Schools order a small talking toy with their own colour round its screen, and this part alone carries that colour. With the centre of the toy's front face as datum, it fills a recess 54.7 mm square with 16.15 mm corner radii, 1.7 mm deep, and must finish level with the face around it; a round screen frame of 46.4 mm passes through its middle and stands 0.2 mm proud. It meets fingers, falls of 1 m and sun at 50 °C, and carries no other load; 3,000 are needed a year.

A flat plate that changes only in colour suits one simple injection mould, and ABS takes the colour and stands 50 °C. Plain ABS discolours and grows brittle in sunlight, so the grade must be UV-stabilised and its pigments lightfast. Double-coated tape 0.2 mm thick holds it without marks on the front. That leaves 1.5 mm for the plate if it is to finish level in the 1.7 mm recess.

The outline is 54.4 mm square with 16 mm corners, 0.15 mm smaller than the recess all round. The window is 46.7 mm, with the same play round the screen frame. The narrowest band is then 3.85 mm, wide enough for tape.

The outer front edge is rounded by 0.3 mm and the window's edge is bevelled by 0.3 mm. Both soften the edges for fingers and make a small difference in level hard to see.

The part in build123d (millimetres):

```python
"""Faceplate. Z runs rearward from the middle of the toy's depth, so the toy's front face lies at Z = -19."""

import math
from build123d import *

DEPTH = 38
PLAY = 0.15
HALF = DEPTH / 2
FACE, FACE_R, FACE_EDGE = 54.4, 16, 0.3
FACE_T = 1.5
WINDOW_D = 46.4


def level(z, toward=1):
    """The plane at z, facing up or down."""
    return Plane((0, 0, z), x_dir=(1, 0, 0), z_dir=(0, 0, math.copysign(1, toward)))


with BuildPart() as plate:
    with BuildSketch(level(-HALF)):
        RectangleRounded(FACE, FACE, FACE_R)
    extrude(amount=FACE_T)
    fillet(plate.edges().group_by(Axis.Z)[0], FACE_EDGE)
    with Locations(level(-HALF, -1)):
        CounterSinkHole(WINDOW_D / 2 + PLAY, WINDOW_D / 2 + PLAY + FACE_EDGE, counter_sink_angle=90)

result = plate.part
```
